- Job: the front cross member of a two-seat aircraft's welded floor frame. It ties the two front side rails together. Sizes run from its middle.
- Side rails: aluminium channels 110 mm high that butt on its rear face. Their webs' outer faces lie 532 mm out; their 60 mm flanges point inward.
- Four floor bearers, 40 mm square, butt on the same face at 100 and 290 mm to each side, tops flush with the rails.
- A 2 mm floor sheet is bonded across all the tops. A door pillar's foot stands on it above each end and there reaches 551 mm out.
- Sill covers begin 575 mm out.
- Load: a hard landing puts a bending moment of 2.4 kN m into each end, equal and opposite, in the upright plane.
- 5,000 a year, outdoors.

The landing moment is constant from rail to rail, so one section all along is right. I saw it from 6061-T6 box, which welds to the rails without brackets.

The height follows the rails, 110 mm, so the floor lies flat and the full rail end can be welded. The box is 40 mm wide with a 4 mm wall, a section modulus of about 27,800 mm³. That gives 2.4 kN m / 27,800 mm³ = 86 MPa, against about 110 MPa that 6061 keeps beside a weld. A 3 mm wall would reach about 112 MPa.

The length is 1,148 mm. Each end runs 42 mm past the rail's web, so the pillar's foot has metal under it to its outer edge, and still stops 1 mm short of the sill cover. There are no holes: everything is welded or bonded on. The beam is painted after welding.

CAD program (build123d, mm):

```python
"""Nose beam. It runs along z from its right end, with x aft and y up; the middle that the brief measures from is at z = 574."""

import math
from collections import namedtuple
from build123d import *

Arm = namedtuple("Arm", "joint motor dihedral fold hinge_side")
ARMS = {"front": Arm((565, 230, 1915), (1375, -1005, 1960), 0, 145, 1),
        "side": Arm((700, 1565, 1563), (2040, 1255, 1770), 8.5, 75, -1),
        "rear": Arm((590, 2680, 1915), (1335, 3530, 1960), 0, 152, -1)}
LEAD_IN = 0.5  # chamfer of bores, pins and spigots
PITCH = {3: 0.5, 4: 0.7, 5: 0.8, 6: 1, 8: 1.25, 10: 1.5, 12: 1.75, 16: 2}  # ISO 261 coarse
CLEAR = {3: 3.4, 4: 4.5, 5: 5.5, 6: 6.6, 8: 9, 10: 11, 12: 13.5}  # ISO 273 medium
X = Vector(1, 0, 0)
Y = Vector(0, 1, 0)
Drilled = namedtuple("Drilled", "kind d depth at along")  # kind: plain, blind, sunk, reamed, tapped or tapped through
ROOT_TAPER_END = 195
BEAM_W = 70
BEAM_H = 90
BEAM_WALL = 5
BEAM_R = 6
SPAR_SCREW_X = -235
POST_X, POST_Y, POST_D = 170, (1275, 1730), 60  # the four posts under the roof
FRAME_Z = (692, 802)
FLOOR_T = 2
Leg = namedtuple("Leg", "pivot offset splay tubes start rung kink stack")  # stack: the right leg stows under the left one, so many degrees short of level
LEGS = {"front": Leg(582, 72, 29, (42, 510), 55, 291, (210, 30), 8), "rear": Leg(536, 54, 34, (1297, 1680), 115, 246, (140, 25), 12)}
BRACKET_REACH = 50
RAIL, NOSE_BEAM_Y, MID_BEAM_Y, RAIL_END = (60, 8), (-28, 12), (560, 610), 1798  # channel: flange, wall
NOSE_HALF, CROSS_BEAM_Y, FRAME_WALL, POST_WALL, RAIL_PLAY = 574, (957, *POST_Y), 4, 3, 1
SPAR_WEB = 5
SPAR_FLANGE = 12
SPAR_CHAMFER = 4
SIDE_SPAR_W = BEAM_W + 1.4  # its middle lies a little rolled
SIDE_SPAR_Y = POST_Y[1] - (POST_D + SIDE_SPAR_W) / 2
SPAR_CAP_T = 6
BEARER = (40, 2)
BELT_STUB = (40, 3, 150)  # height, wall, length
LONGERON_Y = (690, 2320)
SHOULDER_H = 80
BULKHEAD_Y = POST_Y[0] - POST_D / 2
ROOF_SCREW_X = 80
SEAT_X = 280
STRAP_X = (-55, 55)
LAP_ANCHOR = (180, 1020)
PEDESTAL = (64, 44, 135, 1470)
SCREEN_AT = 1290
PEDESTAL_FOOT, PEDESTAL_SCREW_Y = (240, 110, 8), (95, 175)


def sin(angle):
    return math.sin(math.radians(angle))


def tan(angle):
    return math.tan(math.radians(angle))


def corners_of(points):
    """Each corner (x, y[, radius]) with the directions toward the corners before and after it."""
    spots = [Vector(p[0], p[1]) for p in points]
    for k, (p, spot) in enumerate(zip(points, spots)):
        yield spot, (spots[k - 1] - spot).normalized(), (spots[(k + 1) % len(spots)] - spot).normalized(), p[2] if len(p) > 2 else 0


def winding(points):
    return math.copysign(1, sum(a[0] * b[1] - a[1] * b[0] for a, b in zip(points, [*points[1:], points[0]])))


def profile(points, plane=Plane.XY):
    """A sketch through corners (x, y[, radius]); it faces along the plane's normal."""
    runs = []
    for spot, back, on, radius in corners_of(points[::int(winding(points))]):
        half = back.get_angle(on) / 2
        runs.append([spot + back * (radius / tan(half)), spot + (back + on).normalized() * (radius / sin(half) - radius), spot + on * (radius / tan(half))] if radius else [spot])
    edges = []
    for run, following in zip(runs, [*runs[1:], runs[0]]):
        if len(run) == 3:
            edges.append(Edge.make_three_point_arc(*map(plane.from_local_coords, run)))
        if (following[0] - run[-1]).length > 1e-6:
            edges.append(Edge.make_line(plane.from_local_coords(run[-1]), plane.from_local_coords(following[0])))
    return Face(Wire(edges))


def inset(points, by):
    """The same outline, smaller all round."""
    moved, way = [], winding(points)
    for spot, back, on, radius in corners_of(points):
        convex = math.copysign(1, on.cross(back).Z * way)
        spot += (back + on).normalized() * (convex * by / sin(back.get_angle(on) / 2))
        moved.append((spot.X, spot.Y, max(radius - convex * by, 0) if radius else 0))
    return moved


def oblong(x0, x1, y0, y1, radius=0):
    return [(x0, y0, radius), (x1, y0, radius), (x1, y1, radius), (x0, y1, radius)]


def centred(length, width, radius=0):
    return oblong(-length / 2, length / 2, -width / 2, width / 2, radius)


def both_sides(points):
    """Half an outline, mirrored about x = 0."""
    return [*points, *[(-p[0], *p[1:]) for p in points[::-1] if p[0]]]


def lathe(points):
    """Half section for a revolve about z, from corners (diameter, z[, radius])."""
    return profile([(p[0] / 2, *p[1:]) for p in points], Plane.XZ)


def holes(kind, d, depth, places, along):
    return [Drilled(kind, d, depth, Vector(at), along) for at in places]


def drilling(drilled):
    """The room of each hole; reamed ones have a lead-in, blind threads are drilled three pitches deeper and end in the drill's point."""
    rooms = []
    for hole in drilled:
        mouth = [(hole.d + 2 * LEAD_IN, 0), (hole.d, LEAD_IN)] if hole.kind == "reamed" else [(hole.d, 0)]
        steps = [(0, 0), *mouth, (hole.d, hole.depth)]
        if hole.kind == "tapped":
            core = hole.d - PITCH[hole.d]
            steps += [(core, hole.depth), (core, hole.depth + 3 * PITCH[hole.d])]
        point = 0.3 * steps[-1][0] if hole.kind in ("tapped", "blind") else 0
        rooms.append(Plane(hole.at, z_dir=hole.along) * Solid.revolve(lathe([*steps, (0, steps[-1][1] + point)]), 360, Axis.Z))
    return rooms


def arm_frame(kind, side=1):
    """Origin in the joint face, x level toward the motor, z up."""
    (x0, y0, z0), (x1, y1, _) = ARMS[kind].joint, ARMS[kind].motor
    return Location((side * x0, y0, z0), (0, 0, math.degrees(math.atan2(y1 - y0, side * (x1 - x0)))))


FLOOR_Z = FRAME_Z[1] + FLOOR_T
Beam = namedtuple("Beam", "width height wall length mitre", defaults=(0,))
FRAME_H = FRAME_Z[1] - FRAME_Z[0]
RAIL_X = {kind: leg.pivot - BRACKET_REACH for kind, leg in LEGS.items()}
RAIL_Y = {"front": (NOSE_BEAM_Y[1], MID_BEAM_Y[0]), "rear": (MID_BEAM_Y[1], RAIL_END)}
BEARER_Y = {"Footwell bearer": RAIL_Y["front"], "Seat bearer": (MID_BEAM_Y[1], CROSS_BEAM_Y[0] - POST_D / 2),
            "Belt bearer": (CROSS_BEAM_Y[0] + POST_D / 2, BULKHEAD_Y), "Bay bearer": (POST_Y[0] + POST_D / 2, POST_Y[1] - POST_D / 2)}
ROOF_BEAM_Z = ARMS["front"].joint[2]


def joint_frame(kind, side=1):
    return arm_frame(kind, side) * Rot(0, -ARMS[kind].dihedral, 0)


def spar_frame(kind, side=1):
    """A spar starts in its root fitting's socket and runs inward."""
    return joint_frame(kind, side) * Location(Plane((-ROOT_TAPER_END, 0, 0), x_dir=Y * side, z_dir=-X))


def spar(kind):
    """Its inner end is mitred to lie on the side of the longeron."""
    plane = Plane(spar_frame(kind))
    run = plane.z_dir.X
    return Beam(BEAM_W, BEAM_H, SPAR_WEB, (POST_X + BEAM_W / 2 - plane.origin.X) / run, math.degrees(math.atan(-plane.x_dir.X / run)))


def chamfered(width, height, corner):
    return both_sides([(width / 2 - corner, -height / 2), (width / 2, corner - height / 2), (width / 2, height / 2 - corner), (width / 2 - corner, height / 2)])


SPAR_SECTION = chamfered(BEAM_W, BEAM_H, SPAR_CHAMFER), chamfered(BEAM_W - 2 * SPAR_WEB, BEAM_H - 2 * SPAR_FLANGE, SPAR_CHAMFER)  # outline and hollow
POST_Z = (FRAME_Z[1] - RAIL[1] - RAIL_PLAY, ROOF_BEAM_Z - BEAM_H / 2 - SPAR_CAP_T)
BEAMS = {"Nose beam": Beam(NOSE_BEAM_Y[1] - NOSE_BEAM_Y[0], FRAME_H, FRAME_WALL, 2 * NOSE_HALF),
         "Middle beam": Beam(MID_BEAM_Y[1] - MID_BEAM_Y[0], FRAME_H, FRAME_WALL, 2 * NOSE_HALF - 20),
         "Cross beam": Beam(POST_D, FRAME_H - 2 * RAIL[1] - RAIL_PLAY, FRAME_WALL, 2 * (RAIL_X["rear"] - RAIL[1] - RAIL_PLAY)),
         "Post": Beam(BEAM_W, POST_D, POST_WALL, POST_Z[1] - POST_Z[0]),
         "Longeron": Beam(BEAM_W, BEAM_H, FRAME_WALL, LONGERON_Y[1] - LONGERON_Y[0]),
         "Tie beam": Beam(BEAM_W, BEAM_H, BEAM_WALL, 2 * POST_X - BEAM_W),
         "Shoulder beam": Beam(BEAM_W, SHOULDER_H, FRAME_WALL, SIDE_SPAR_Y - SIDE_SPAR_W / 2 - POST_Y[0] - POST_D / 2),
         "Front spar": spar("front"), "Rear spar": spar("rear"),
         **{name: Beam(BEARER[0], *BEARER, aft - fore) for name, (fore, aft) in BEARER_Y.items()},
         "Belt stub": Beam(BELT_STUB[0], POST_D, *BELT_STUB[1:]),
         "Screen pedestal": Beam(*PEDESTAL[:2], 2, PEDESTAL[3] - FLOOR_Z - PEDESTAL_FOOT[2])}
SPAR_SCREW_AT = -SPAR_SCREW_X - ROOT_TAPER_END
BEAM_HOLES = {"Tie beam": holes("tapped through", 5, BEAM_WALL, [(0, BEAM_H / 2, BEAMS["Tie beam"].length / 2 + x) for x in (-ROOF_SCREW_X, ROOF_SCREW_X)], -Y),
              "Front spar": holes("plain", CLEAR[10], BEAM_H, [(0, BEAM_H / 2, SPAR_SCREW_AT)], -Y),
              "Rear spar": [Drilled("tapped through", 10, SPAR_FLANGE, Vector(0, way * BEAM_H / 2, SPAR_SCREW_AT), Y * -way) for way in (1, -1)],
              "Footwell bearer": holes("plain", CLEAR[6], BEARER[0], [(0, BEARER[0] / 2, y - NOSE_BEAM_Y[1]) for y in PEDESTAL_SCREW_Y], -Y),
              "Belt bearer": holes("plain", CLEAR[8], BEARER[0], [(0, BEARER[0] / 2, LAP_ANCHOR[1] - BEARER_Y["Belt bearer"][0])], -Y),
              "Belt stub": holes("plain", CLEAR[8], POST_D, [(0, POST_D / 2, SEAT_X + x - POST_X - BEAM_W / 2) for x in STRAP_X], -Y),
              "Screen pedestal": holes("plain", 16, 2, [(0, PEDESTAL[1] / 2, SCREEN_AT - FLOOR_Z - PEDESTAL_FOOT[2])], -Y)}
name = "Nose beam"

beam = BEAMS[name]
outline = centred(beam.width, beam.height, BEAM_R)
outline, hollow = SPAR_SECTION if name.endswith("spar") else (outline, inset(outline, beam.wall))
with BuildPart() as tube:
    with BuildSketch():
        add(profile(outline))
        add(profile(hollow), mode=Mode.SUBTRACT)
    extrude(amount=beam.length + 2 * beam.width)
    split(bisect_by=Plane((0, 0, beam.length), z_dir=(-tan(beam.mitre), 0, 1)), keep=Keep.BOTTOM)
    if name in BEAM_HOLES:
        add(drilling(BEAM_HOLES[name]), mode=Mode.SUBTRACT)

result = tube.part
```
